Work out the winding for one pole of a two-phase stepper motor. Four such coils in series make a phase.

- At least 130 ampere-turns at 6 A, and no more than 0.18 Ω cold.
- The pole is 9 mm wide and 118 mm long, with 0.25 mm of film on its sides. Moulded bridges at both ends add 3.2 mm.
- Along the pole, the wire has from 26.65 to 34.35 mm from the motor's axis.
- Sideways, the supporting lips and cheeks end 9.5 mm from the pole's centreline.
- The end turns must stay under a circuit board whose near face is 9.5 mm behind the stack. The board is 1.6 mm thick.
- Both ends of the wire pass through that board, 35.9 mm from the axis measured along the pole, on opposite sides of it.
- On their way there, they cross the film (the slot's liner), which stands 2 mm out of the stack, and enter the outer wall of the moulded insulator, 34.6 to 36.4 mm from the axis. The wall has a slot for each end, open toward the board and 1.1 mm wide at its floor, which is 2.3 mm behind the stack.
- A needle winds it in place through a 2.6 mm slot mouth.
- 130 °C insulation; 96,000 a year.

Enamelled copper wire of 1 mm, wound straight onto the pole, because a finished coil could not pass the 2.6 mm mouth.

- At 1.1 mm pitch, seven rows fill the 7.7 mm along the pole exactly.
- The first layer has seven turns and the next three have six each: 25 turns, or 150 ampere-turns.
- The fourth layer's outside is 9.1 mm from the centreline. A fifth would reach 10.2 mm and hang over the lips.
- A turn averages about 280 mm, so the coil has 7.0 m of wire and 0.0172 x 7.0 / 0.785 = 0.15 Ω.
- At the front end the wire stays in its row. The two bends of each rear end turn carry it on by one row.
- The end turns rise to 8.1 mm, 1.4 mm under the board.
- With an even number of layers, start and finish both lie at the outer wall. They leave 5.3 and 8.6 mm from the centreline and stand 0.5 mm out of the board for soldering.

CAD program (CadQuery, mm):

```python
"""Coil."""

import math
import cadquery as cq

SHEET = 0.5
STATOR_SHEETS = 236
STACK_L = STATOR_SHEETS * SHEET
POLE_W = 9
SHOE_Y = 26.4
LINER_T = 0.25
BRIDGE_H = 3.2
WIRE_D = 1
ENAMEL = 0.02
WIRE_PITCH = 1.1
ROWS = 7
LAYERS = 4
END_HUMP = 0.55  # the outer layers ride over the coil's start
END_R = 2
HELIX_ANGLES = (0, 12, 28, 45, 62, 78, 90)
LEAD_R = 1
LEAD_CROSSING = 3.1  # the ends pass over the liner into the insulator's slots
LEAD_L = 11.6
LEAD_Y = 35.9
FIRST_LAYER_X = POLE_W / 2 + LINER_T + WIRE_PITCH / 2
FIRST_ROW_Y = SHOE_Y + LINER_T + WIRE_PITCH / 2
COIL_START = (FIRST_LAYER_X, LEAD_Y)


def coil_bends():
    """The wire's way from its start, as (straight, next heading, bend radius, step along the pole): in through one slot of the insulator, row by row and layer by layer, and out through the other."""
    x, y, z = cq.Vector(1, 0, 0), cq.Vector(0, 1, 0), cq.Vector(0, 0, 1)
    turns = [(layer, row) for layer in range(LAYERS) for row in (range(1, ROWS) if layer % 2 else range(ROWS - 1 - (layer > 0), -1, -1))]
    across = lambda layer: FIRST_LAYER_X + layer * WIRE_PITCH
    radius = lambda layer: END_R + layer * WIRE_PITCH
    overhang = lambda layer: BRIDGE_H + WIRE_PITCH / 2 - END_R + END_HUMP * (layer > 0)
    upright, jog = LEAD_L - LEAD_CROSSING - LEAD_R, LEAD_Y - FIRST_ROW_Y - (ROWS - 1) * WIRE_PITCH - 2 * LEAD_R
    way = [(upright, -y, LEAD_R, 0), (jog, z, LEAD_R, 0)]
    behind = LEAD_CROSSING - LEAD_R
    for (layer, row), (next_layer, next_row) in zip(turns, turns[1:] + turns[-1:]):
        way += [(behind + STACK_L + overhang(layer), -x, radius(layer), 0), (across(layer) + across(next_layer) - 2 * radius(layer), -z, radius(layer), 0)]
        behind, step = overhang(next_layer), (next_row - row) * WIRE_PITCH / 2
        if step:
            way += [(overhang(layer) + STACK_L + behind, x, radius(next_layer), step), (2 * (across(next_layer) - radius(next_layer)), z, radius(next_layer), step)]
    return [*way, (behind + STACK_L + LEAD_CROSSING - LEAD_R, y, LEAD_R, 0), (jog, -z, LEAD_R, 0), (upright, None, 0, 0)]


# A needle winds the enamelled wire onto its pole
here, heading = cq.Vector(*COIL_START, -LEAD_L), cq.Vector(0, 0, 1)
way = []
for straight, toward, radius, step in coil_bends():
    start, here = here, here + heading * straight
    way.append(cq.Edge.makeLine(start, here))
    if radius:
        end = here + (heading + toward) * radius + cq.Vector(0, step, 0)
        if step:  # a quarter turn of a helix, eased into the straights
            angles = [math.radians(angle) for angle in HELIX_ANGLES]
            points = [here + (heading * math.sin(a) + toward * (1 - math.cos(a))) * radius + cq.Vector(0, step * a / angles[-1], 0) for a in angles]
            way.append(cq.Edge.makeSpline(points, tangents=[heading, toward]))
        else:
            way.append(cq.Edge.makeTangentArc(here, heading, end))
        here, heading = end, toward

coil = (
    cq.Workplane("XY", origin=(*COIL_START, -LEAD_L))
    .circle(WIRE_D / 2 + ENAMEL)
    .sweep(cq.Wire.assembleEdges(way), transition="transformed")
)

result = coil
```
